The turning part of a floor-mounted robot rides on one upright, fixed axle. Heights are from the floor of the base's seat.

1. Base: a 140.12 mm bore, 12 mm deep, with ten 13.5 mm holes on a 110 mm circle; M12 screws reach 20 mm up from the datum.
2. Lower lip seal for a 140 mm shaft: 27 to 39 mm. Lower taper roller bearing, 140 mm bore: 42 to 74 mm.
3. Gear wheel, 112 mm bore, 32 mm wide: 81 to 113 mm.
4. Upper taper roller bearing, 110 mm bore: 162 to 187 mm. Its inner ring rests on a spacer and a shim, which stand on the wheel and fill 113 to 162 mm. Upper lip seal for 110 mm: 189 to 201 mm.
5. A cable liner 79 mm across passes right through.
6. Torque at the wheel 560 Nm, peak 1,500 Nm. Tilting moment up to 1,600 Nm.
7. Oil between the seals; 1,500 a year.

The liner asks for an 80 mm bore, so the axle is turned from thick tube rather than solid bar. 42CrMo4 can be induction-hardened for the seal lips and ground on the seats.

The lower end is 140.02 mm across and serves base, seal and bearing. Above the bearing, a 152 mm shoulder meets its inner ring. The 174 mm collar that carries the wheel starts 3 mm higher, clear of the rollers. Cones at both ends lead the axle into the seals.

The wheel's seat is 112.09 mm, a shrink fit good for roughly 2,000 Nm, with a 32 mm keyseat as a safeguard. The keyseat leaves 5 mm of wall over the bore, the thinnest place.

Ten M12 threads lie in the thick foot. Tilting adds 4 × 1,600 / (10 × 0.11) = 5.8 kN to the worst screw, far below its preload of about 40 kN.

The part in CadQuery (millimetres):

```python
"""Base axle. Z counts up from the base's underside; the floor of the base's seat, the brief's datum, is at Z = 114."""

import math
import cadquery as cq

DRILL_POINT = 140
PITCH = 1.75  # M12
TAP_DRILL = 10.2
WHEEL_1_Z = 195
BASE_CEILING = 98

start, end = 114, 320
edge = 0.8
bore = 80

# The points (d, level) along the stepped shaft and its bore, with a chamfer on each proud corner.
outside = [
    (133, start),
    (140.02, 121),
    (140.02, 188),
    (152 - 2 * edge, 188),
    (152, 188 + edge),
    (152, 191),
    (174 - 2 * edge, 191),
    (174, 191 + edge),
    (174, WHEEL_1_Z - edge),
    (174 - 2 * edge, WHEEL_1_Z),
    (112.09, WHEEL_1_Z),
    (112.09, 226 - edge),
    (112.09 - 2 * edge, 226),
    (110.02, 226),
    (110.02, 315),
    (104.5, end),
]
inside = [
    (bore + 2 * edge, start),
    (bore, start + edge),
    (bore, end - edge),
    (bore + 2 * edge, end),
]


def revolved(profile):
    """A solid of revolution about Z from points (d, level)."""
    return (
        cq.Workplane("XZ")
        .polyline([(d / 2, level) for d, level in profile])
        .close()
        .revolve(360, (0, 0), (0, 1))
    )


part = revolved(outside + inside[::-1])

# Keyseat: square with its corners eased
width, height, length, sunk, corner = 32, 18, 24, 11, 4
key = (
    cq.Workplane("XY")
    .box(height, width, length, centered=(False, True, True))
    .edges("|X")
    .fillet(corner)
    .translate((112 / 2 - sunk, 0, 211))
)
part = part.cut(key)

# Blind threads for the screws from below: heads bear at seat, threads begin at the axle's underside
d, bolt_length, seat = 12, 35, BASE_CEILING + 1
bottom = start + math.ceil(bolt_length - (start - seat) + 1.5 * PITCH)
floor = bottom + math.ceil(2.5 * PITCH)  # the drill's full diameter goes past the thread
tip = floor + TAP_DRILL / 2 / math.tan(math.radians(DRILL_POINT / 2))
room = revolved(
    [(0, start), (d, start), (d, bottom), (TAP_DRILL, bottom), (TAP_DRILL, floor), (0, tip)]
).val()
holes = (
    cq.Workplane("XY")
    .polarArray(110 / 2, 18, 360, 10)
    .eachpoint(lambda loc: room.moved(loc))
)

result = part.cut(holes)
```
